A conveyor belt is tightened by pushing its drive roller's carrier up the slope, on both sides of the machine. This part is the fixed point that one adjusting bolt pushes from.

Datum: the outer face of the 2 mm side plate, midway between two 6.6 mm holes. These stand 38 mm apart, on a line square to the belt.
- The M8 adjusting bolt runs parallel to the belt, 16 mm out from the plate, through the datum line.
- The carrier's ear is 39 mm up the slope and moves 10 mm either way.
- Push: 250 N.
- Stand out no more than the plate's 26 mm flange.
- The bolt is turned often and must not wear its thread out.
- No loose nuts behind the plate, where the belt returns.

50 a year.

A plain block does it: 60 mm sawn from 25 x 20 mm flat bar in 6061-T6, then drilled and tapped. At 25 mm it stays inside the flange.

The M8 hole goes through the 20 mm side, 16 mm from the plate. That gives 2.5 diameters of thread, which spreads the wear of frequent turning in aluminium. It stands off the block's middle because the bolt's line is fixed.

Two blind M6 holes, 16 mm deep and 38 mm apart, take screws from inside the plate, so no nuts are needed. They pass on either side of the M8 hole.

The bolt's push tries to tip the block off the plate: 250 N x 16 mm = 4 N m. Over the 10 mm from screws to edge that is 400 N, or 200 N a screw, which M6 holds easily.

CAD program (CadQuery, mm):

```python
"""Tension lug.

The origin is the block's middle, 12.5 mm out from the datum on the plate. x points away from the plate, y runs along the belt, z stands square to it.
"""

import cadquery as cq

PITCH = {3: 0.5, 4: 0.7, 5: 0.8, 6: 1.0, 8: 1.25, 10: 1.5, 16: 1.5}  # M16 is a fine thread
THREAD_DEPTH = {"axle": 16, "lug": 16, "post": 13, "handle": 15, "crank": 11, "cover": 13, "retainer": 10, "backbone": 17, "stay": 15}
SIDE_X = 617
SIDE_T = 2
SIDE_OUT = SIDE_X + SIDE_T
LUG_W = 25
LUG_H = 20
LUG_L = 60
LUG_SCREWS = 38
TENSION_X = 635


def tapped(body, plane, places, size, depth):
    """Blind threads down the -z of the plane at each place, drilled three pitches deeper."""
    face = cq.Workplane(plane)
    body = body.copyWorkplane(face).pushPoints(places).circle(size / 2).cutBlind(-depth)
    return (
        body.copyWorkplane(face)
        .pushPoints(places)
        .circle((size - PITCH[size]) / 2)
        .cutBlind(-(depth + 3 * PITCH[size]))
    )


cross_hole = (
    cq.Workplane("XZ")
    .center(TENSION_X - SIDE_OUT - LUG_W / 2, 0)
    .circle(8 / 2)
    .extrude(LUG_H, both=True)
)
part = cq.Workplane("XY").box(LUG_W, LUG_H, LUG_L).cut(cross_hole)

plate_side = cq.Plane(origin=(-LUG_W / 2, 0, 0), xDir=(0, 1, 0), normal=(-1, 0, 0))
part = tapped(part, plate_side, [(0, d * LUG_SCREWS / 2) for d in (-1, 1)], 6, THREAD_DEPTH["lug"])

result = part
```
